Please design the foot that carries a disk oil skimmer on a tank's rim. Datum: the rim's inner edge (x = 0, outward), its top (z = 0) and the motor housing's middle (y = 0).

- Rim: flat, 40 mm wide. Bolts of 1/4 inch or M6 at x = 25, y = −188 and +12. The second lies under the housing, whose underside is at z = 7.
- Motor plate: 100 mm wide, bolted upright against this part by M4 screws at y = −37 and 17, z = 28. The motor's 14 mm boss stands 3 mm proud of it at y = −10, z = 38.
- Post: a 6 mm strip across the rim. Its rear face passes through y = −243, z = 1 and leans 11° toward the chute. It brings in about 14 N m.
- Chute: a 90° V, opening upward. Its outer corner passes through x = 0, y = −307, z = 24.5 and falls 12° outward.

Oily, wet surroundings. 500 a year.

One piece has to hold the motor, post and chute in line along a narrow rim. A bent angle does it: 38 × 38 × 3 mm in S235, laser cut and folded at an inside radius of 3. It is 363 mm long.

The chute needs support on both sides of its V. At the front, the foot's toe is bent up and its top cut to the 12° fall. Behind, the web rises to a cheek 48 mm high with a sloping edge that meets the V's other wall.

The cheek also gives depth for the post's slot. This is 6.2 mm wide, leans 11° and stops about 28 mm up, so the web stays continuous below it.

The shaft's centre lies on the web's top edge, so the boss rests in a half-round notch of 14.4 mm. The front bolt has an 8 mm hole. Only 4 mm is free under the housing, so the other bolt slides in sideways: a 7 mm slot, open at the foot's edge, holds a carriage bolt's square neck.

The slot's round end is centred on x = 22, 3 mm deeper than the bolt. Centred on x = 25, it would stop a neck 6.5 mm square about 2 mm short of its place. The neck is also up to 4.6 mm long, 1.6 mm more than the foot's thickness. Whoever drills the rim is therefore asked for a 10 mm hole under the slot, with a large washer under the nut; in a tighter hole the neck lands on the rim and the head doesn't clamp the foot.

CAD program (FreeCAD, mm):

```python
"""Base."""

from math import cos, radians, sqrt, tan

import FreeCAD as App
import Part
from FreeCAD import Vector

FRAME_T = 3
POST_T = 6
M4_CLEAR = 4.5
BOX_W = 100
BOX_H = 120
BOX_FLOOR = 7
BOX_Z = BOX_FLOOR + BOX_H / 2
SHAFT_Y = -10
SHAFT_Z = 38
BOLT_PITCH = 54
BOLT_RISE = 17
BOSS_D = 14
BOSS_PLAY = 0.4
ANGLE_LEG, BASE_FRONT, FOOT_R = 38, -313, 4
WEB_FRONT, TOE_X = -299, 9  # the web stops short, and the foot's toe is bent up under the chute
CHEEK_Z, CHEEK_REAR = 48, -244  # the web rises behind the chute to seat it and to hold the post
BASE_REAR = BOX_W / 2
MOUNT_D, MOUNT_X, MOUNT_Y = 8, 25, -188  # for a 1/4 inch or M6 bolt
MOUNT_PITCH, MOUNT_SLOT = 200, 7  # a slot under the housing takes the square neck of a carriage bolt of that size
SLOT_X = 22  # its round end lies deeper than the bolt, to leave room for the neck's corners
FALL = 11
POST_Y = -243
POST_Z = 1
LAP_Z, LAP_PLAY = 28, 0.2  # post and web are slotted into each other
CHUTE_LEG = 53
CHUTE_Y = -307
CHUTE_Z = 24.5
CHUTE_FALL = 12
SHAFT_AT = (SHAFT_Y, SHAFT_Z - BOX_Z)
BOLTS = [(SHAFT_Y + i * BOLT_PITCH / 2, SHAFT_AT[1] + BOLT_RISE + k * BOLT_PITCH / 2) for k in (-1, 1) for i in (-1, 1)]

X, Y, Z = Vector(1, 0, 0), Vector(0, 1, 0), Vector(0, 0, 1)


def bent_section(leg_x, leg_y, thick, radius):
    """One square bend, about the corner of its outer faces."""
    c = radius + thick  # both arcs are centred on (c, c)
    outer = c - c * sqrt(0.5)
    inner = c - radius * sqrt(0.5)
    edges = [
        Part.makePolygon([Vector(c, 0), Vector(leg_x, 0), Vector(leg_x, thick), Vector(c, thick)]),
        Part.Arc(Vector(c, thick), Vector(inner, inner), Vector(thick, c)).toShape(),
        Part.makePolygon([Vector(thick, c), Vector(thick, leg_y), Vector(0, leg_y), Vector(0, c)]),
        Part.Arc(Vector(0, c), Vector(outer, outer), Vector(c, 0)).toShape(),
    ]
    return Part.Face(Part.Wire([e for part in edges for e in part.Edges]))


def prism(points, along):
    """A polygon, extruded."""
    return Part.Face(Part.makePolygon(points + points[:1])).extrude(along)


def under_chute(x, y):
    """The height of the chute's underside."""
    return CHUTE_Z - x * tan(radians(CHUTE_FALL)) + abs(y - CHUTE_Y) / cos(radians(CHUTE_FALL))


toe_top = [Vector(x, BASE_FRONT, under_chute(x, BASE_FRONT + FRAME_T)) for x in (TOE_X, ANGLE_LEG)]
seat = [Vector(0, y, under_chute(FRAME_T, y)) for y in (WEB_FRONT, WEB_FRONT + CHUTE_LEG / 2)]

section = bent_section(ANGLE_LEG, ANGLE_LEG, FRAME_T, radius=FRAME_T)
section.Placement = App.Placement(Vector(0, BASE_REAR, 0), App.Rotation(X, 90))
angle = section.extrude(Y * (WEB_FRONT - BASE_REAR))
foot_corner = Vector(ANGLE_LEG, BASE_REAR, FRAME_T / 2)
angle = angle.makeFillet(FOOT_R, [e for e in angle.Edges if e.CenterOfMass.distanceToPoint(foot_corner) < 0.01])

section = bent_section(WEB_FRONT - BASE_FRONT, ANGLE_LEG, FRAME_T, radius=FRAME_T)
section.Placement = App.Placement(Vector(TOE_X, BASE_FRONT, 0), App.Rotation(Vector(1, 1, 1), 120))  # x to y, y to z
toe = section.extrude(X * (ANGLE_LEG - TOE_X))
# the toe's top slopes with the chute
toe = toe.cut(prism(toe_top + [Vector(ANGLE_LEG, BASE_FRONT, ANGLE_LEG), Vector(TOE_X, BASE_FRONT, ANGLE_LEG)], Y * FRAME_T))

cheek = prism(
    [
        Vector(0, WEB_FRONT, ANGLE_LEG),
        Vector(0, CHEEK_REAR + CHEEK_Z - ANGLE_LEG, ANGLE_LEG),
        Vector(0, CHEEK_REAR, CHEEK_Z),
        Vector(0, WEB_FRONT, CHEEK_Z),
    ],
    X * FRAME_T,
)
base = angle.fuse(toe).fuse(cheek).removeSplitter()

# the chute's seat, the post's slot, the notch for the motor's boss, and two screw holes
base = base.cut(prism(seat + [Vector(0, WEB_FRONT, seat[1].z)], X * FRAME_T))
slot_w = POST_T + LAP_PLAY
slot = Part.makeBox(FRAME_T, slot_w, CHEEK_Z, Vector(0, -POST_T / 2 - slot_w / 2, LAP_Z))
base = base.cut(slot.rotated(Vector(0, 0, 0), X, FALL).translated(Vector(0, POST_Y, POST_Z)))
base = base.cut(Part.makeCylinder((BOSS_D + BOSS_PLAY) / 2, FRAME_T, Vector(0, SHAFT_Y, SHAFT_Z), X))
for y, z in BOLTS[:2]:
    base = base.cut(Part.makeCylinder(M4_CLEAR / 2, FRAME_T, Vector(0, y, z + BOX_Z), X))

# the mounting hole, and the slot that opens to the foot's edge
base = base.cut(Part.makeCylinder(MOUNT_D / 2, FRAME_T, Vector(MOUNT_X, MOUNT_Y, 0), Z))
slot_y = MOUNT_Y + MOUNT_PITCH
base = base.cut(Part.makeCylinder(MOUNT_SLOT / 2, FRAME_T, Vector(SLOT_X, slot_y, 0), Z))
base = base.cut(Part.makeBox(ANGLE_LEG - SLOT_X, MOUNT_SLOT, FRAME_T, Vector(SLOT_X, slot_y - MOUNT_SLOT / 2, 0)))

result = base.removeSplitter()
Part.show(result)
```
